Design the block that ties the foot of a vertical guide rod to a frame column. The rod's axis is the datum.

The rod is 25 mm h6. The column is vertical flat-oval tube, 50 x 25, with its long side pointing at the rod and its middle 70 mm away. Separate caps close round the far side of the rod and the far side of the column. Each is drawn toward your part by four M5 screws, 38 mm apart across and 23 mm apart in height.

A stop sleeve, 32 mm across, stands on top of your part round the rod. When the lift is fully down it brings 340 N straight down. The guided load also pushes the rod fore and aft with about 130 N.

Indoor use, wiped clean; 200 a year.

Both neighbours are held by clamping, so neither rod nor column needs a hole. I mill the block from 6061-T6, with half a 25 mm bore at one end for the rod. At the other end is half a 25 mm seat for the column's near round, whose centre is 57.5 mm from the rod's axis.

The end faces stop short of those centres, by 0.5 mm at the rod and 1 mm at the column. The caps then pull on rod and tube before the faces can meet.

The block is 50 mm wide and 43 mm high, which leaves 10 mm from the screw rows to the upper and lower faces. The M5 threads are 10 mm deep, twice their diameter. Between the seats nothing needs the full width, so the sides are waisted to about 38 mm. It is powder coated with the seats masked.

The part in FreeCAD (millimetres):

```python
"""Rod bracket."""

import math
import FreeCAD as App
import Part
from FreeCAD import Vector

PITCH = {3: 0.5, 4: 0.7, 5: 0.8, 6: 1.0, 8: 1.25, 10: 1.5, 12: 1.75}
CORE = {3: 2.5, 4: 3.3, 5: 4.2, 6: 5.0, 8: 6.8, 10: 8.5, 12: 10.2}


def grid(us, vs):
    return [(u, v) for u in us for v in vs]


def both(size):
    return (-size, size)


OVAL_W = 50
OVAL_H = 25
HALF_TRACK = 380
ROD_D = 25
ROD_X = 310
BRACKET_H = 43
BRACKET_W = 50
BRACKET_SCREWS = grid(both(19), both(11.5))
BRACKET_REACH = HALF_TRACK - ROD_X
BRACKET_SPLIT = BRACKET_REACH - (OVAL_W - OVAL_H) / 2


def round_corners(shape, radius, corners):
    """Fillets the upright edges at corners (x, y)."""
    spots = [Vector(x, y, 0) for x, y in corners]
    edges = [e for e in shape.Edges if any((e.CenterOfMass - spot).Length < 1e-4 for spot in spots)]
    return shape.makeFillet(radius, edges)


def holes(shape, diameter, spots, face, depth):
    """Holes along X at spots (y, z) from a face, toward the sign of depth."""
    direction = Vector(math.copysign(1, depth), 0, 0)
    return shape.cut([Part.makeCylinder(diameter / 2, abs(depth), Vector(face, y, z), direction) for y, z in spots])


def tapped(shape, size, spots, face, depth):
    """Blind threads from a face, toward the sign of depth; the core runs three pitches further."""
    shape = holes(shape, size, spots, face, depth)
    return holes(shape, CORE[size], spots, face, depth + math.copysign(3 * PITCH[size], depth))


half, end = BRACKET_W / 2, BRACKET_SPLIT - 1
side = [(0.5, half), (18, half), (end / 2, half - 9), (end - 17.5, half), (end, half)]
corners = side + [(x, -y) for x, y in side[::-1]]
points = [Vector(x, y, -BRACKET_H / 2) for x, y in corners]
part = Part.Face(Part.makePolygon(points + points[:1])).extrude(Vector(0, 0, BRACKET_H))
part = round_corners(part, 4, [(x, y) for x in (18, end - 17.5) for y in both(half)])
part = round_corners(part, 10, [(end / 2, y) for y in both(half - 9)])

part = part.cut(Part.makeCylinder(ROD_D / 2, 2 * BRACKET_H, Vector(0, 0, -BRACKET_H)))
part = part.cut(Part.makeCylinder(OVAL_H / 2, 2 * BRACKET_H, Vector(BRACKET_SPLIT, 0, -BRACKET_H)))
part = tapped(part, 5, BRACKET_SCREWS, 0.5, 10)
part = tapped(part, 5, BRACKET_SCREWS, end, -10)

result = part
Part.show(result)
```
